- Feeds five small valves from one air supply and collects their exhaust. It trails behind a pipe robot, in a wet 100 mm pipe.
- Datum: x along the valves from their front end, y across the row from its middle, z up from the underside.
- Valves: 10 mm wide, five at 10.5 mm pitch, on gaskets 0.5 mm thick. Ports of 2 mm: exhaust at x = 3.2, supply at x = 11.8.
- Each valve has two M1.6 screws at x = 7.5, 3.5 mm either side of its middle, which reach 3.5 mm into the part below.
- Supply fitting: M5 thread 10 mm long, entering along x from the valves' coil end.
- Exhaust goes to the open air.
- Loads: 500 kPa; 44 N of pull on the supply fitting.
- Students should be able to follow the air.
- Five a year.

Students can follow the air through clear walls, so the block is milled from cast acrylic, 30 × 57 × 12 mm. Drilled passages need no cores or layers to seal.

Two galleries of 4.2 mm run across under the valves, one below each row of ports, 5 mm above the underside. They are drilled from both ends, 28.5 mm each way. The floor is 2.9 mm thick, more than a gallery's radius, so it counts as a thick wall: 500 kPa stresses it at the bore by about 0.5 × (5² + 2.1²) / (5² − 2.1²) = 0.7 MPa, which is little for acrylic.

Every gallery end has a seat 5 mm across and 4 mm deep for a cemented plug. Three are plugged; the exhaust stays open at one end. At 57 mm the block keeps the plugs 2.5 mm clear of the outermost ports.

The M1.6 holes go between the galleries and end above their middle, with about 2 mm of wall to each. They are threaded 4.3 mm deep for 3.5 mm of screw.

The inlet is tapped M5, 11.5 mm deep, so the 10 mm stub seats on its shoulder and not on the end of the thread. The block runs on to x = 28 to give it that length.

The model, in CadQuery:

```python
"""Manifold. Two galleries run under the five valves: supply, plugged at both ends, and exhaust, open at one."""

import cadquery as cq

M5 = 5
VALVE_COUNT = 5
VALVE_PITCH = 10.5
VALVE_SCREW_AT = (7.5, 3.5)
EXHAUST_X = 3.2
SUPPLY_X = 11.8
VALVE_PORT_D = 2
MANIFOLD_X, MANIFOLD_W, MANIFOLD_H = (-2, 28), 57, 12  # under the valves
GALLERY_Z = 5
M5_CORE = 4.2
GALLERY_SEAT_D = 5
GALLERY_SEAT = 4
INLET_Y = -5.25
INLET_TAP_DEPTH = 11.5
VALVE_TAP_DEPTH, VALVE_DRILL_DEPTH = 4.3, 5
VALVE_YS = [VALVE_PITCH * ((VALVE_COUNT - 1) / 2 - k) for k in range(VALVE_COUNT)]

front = cq.Workplane("XZ", origin=(0, -MANIFOLD_W / 2, 0))
back = cq.Workplane("ZX", origin=(0, MANIFOLD_W / 2, 0))
side = cq.Workplane("YZ", origin=(MANIFOLD_X[1], 0, 0))
top = cq.Workplane("XY", origin=(0, 0, MANIFOLD_H))

block = (
    cq.Workplane("XY", origin=(MANIFOLD_X[0], 0, 0))
    .box(MANIFOLD_X[1] - MANIFOLD_X[0], MANIFOLD_W, MANIFOLD_H, centered=(False, True, False))
    .copyWorkplane(front)
    .pushPoints([(x, GALLERY_Z) for x in (EXHAUST_X, SUPPLY_X)])
    .cboreHole(M5_CORE, GALLERY_SEAT_D, GALLERY_SEAT)
    .copyWorkplane(back)
    .pushPoints([(GALLERY_Z, x) for x in (EXHAUST_X, SUPPLY_X)])
    .hole(GALLERY_SEAT_D, GALLERY_SEAT)
    .copyWorkplane(side)
    .pushPoints([(INLET_Y, GALLERY_Z)])
    .cboreHole(M5_CORE, M5, INLET_TAP_DEPTH, MANIFOLD_X[1] - SUPPLY_X)
    .copyWorkplane(top)
    .pushPoints([(x, y) for x in (EXHAUST_X, SUPPLY_X) for y in VALVE_YS])
    .hole(VALVE_PORT_D, MANIFOLD_H - GALLERY_Z)
    .copyWorkplane(top)
    .pushPoints([(VALVE_SCREW_AT[0], y + s * VALVE_SCREW_AT[1]) for y in VALVE_YS for s in (1, -1)])
    .cboreHole(1.25, 1.6, VALVE_TAP_DEPTH, VALVE_DRILL_DEPTH)  # M1.6
)

result = block
```
